- A lamp-selecting mirror must rock 14° each way, and about 1° further to find each lamp's peak. This part turns a motor's rotation into that rocking. The motor may run on in either direction without an end stop.
- Datum: the part's axis, with z 0 on the 9 mm boss under it.
- Axle: a shoulder of 5.98 mm diameter and 5.2 mm length, under a 10 mm head.
- Driving pinion: 18 teeth, module 0.5, 20°, teeth thinned by 0.04 mm, 31.5 mm away, z -0.5 to 5.5. Reduction 6:1, backlash 0.08 mm.
- The mirror's pivot is 40 mm away. Its lever lies at z 12 to 14 and is sprung against a 4 x 16 mm dowel pin, which this part carries. From its pivot, the lever points at the pin's centre.
- Load on the pin: up to 4 N, at up to 90 °C.
- The mirror's turntable, 17 mm in radius, has its underside at z 8.
- Yearly need: 3,000.

A pin that circles 10.35 mm off centre swings a lever 40 mm away by asin(10.35 / 40) = 15° each way. That is the 14° asked for plus one degree. Because the motor may run on, the gear has teeth all the way round: 6 x 18 = 108, on a pitch diameter of 54 mm.

The gear is 5 mm thick. This leaves 0.2 mm of end play under the axle's head and 3 mm below the mirror's turntable, which the rim passes under. It also grips the dowel over more than its own diameter, which matters because the lever pushes 7 to 9 mm above the gear.

The dowel's hole is reamed to 3.98 mm for a press fit. The bore of 6.03 mm runs on the axle with 0.05 mm of play.

Brass is turned to a flat blank and hobbed. It runs on the steel shoulder without a separate bush. With no hub, the tooth ends stay open to the cutter.

The part in CadQuery (millimetres):

```python
"""Crank gear."""

import math
import cadquery as cq


def polar(at, r, angle):
    return at[0] + r * math.cos(math.radians(angle)), at[1] + r * math.sin(math.radians(angle))


def tan(angle):
    return math.tan(math.radians(angle))


SWING = 15
MODULE = 0.5
CRANK_Z = 108
BACKLASH = 0.08
GEAR_T = 5
CRANK_REACH = 40
CRANK_PIN_D = 4
MESH = 150
THROW = CRANK_REACH * math.sin(math.radians(SWING))


def teeth(count):
    """Involute teeth of 20 degrees; the first one's middle lies at the angle 0."""
    pitch = MODULE * count / 2
    base, root, tip = pitch * math.cos(math.radians(20)), pitch - 1.25 * MODULE, pitch + MODULE

    def half(r):
        a = math.acos(min(base / r, 1))
        return math.degrees((math.pi * MODULE - BACKLASH) / 4 / pitch + tan(20) - math.radians(20) - math.tan(a) + a)

    flanks = [[polar((0, 0), r, 360 * k / count + s * half(r)) for r in (root, pitch, tip)[::-s]] for k in range(count) for s in (-1, 1)]
    outline = cq.Workplane("XY").moveTo(*flanks[-1][-1])
    for start, middle, end in flanks:
        outline = outline.lineTo(*start).threePointArc(middle, end)
    return outline.close()


AXLE_D = 6
CRANK_PIN_AT = 90 - SWING
CRANK_TURN = MESH + 180 / CRANK_Z  # a tooth gap faces the pinion
CRANK_HOLE = polar((0, 0), THROW, CRANK_PIN_AT - CRANK_TURN)
count = CRANK_Z
t = GEAR_T
holes = [((0, 0), AXLE_D + 0.03), (CRANK_HOLE, CRANK_PIN_D - 0.02)]

p = teeth(count).extrude(t)
for at, d in holes:
    p = p.cut(cq.Workplane("XY").moveTo(*at).circle(d / 2).extrude(t))

result = p
```
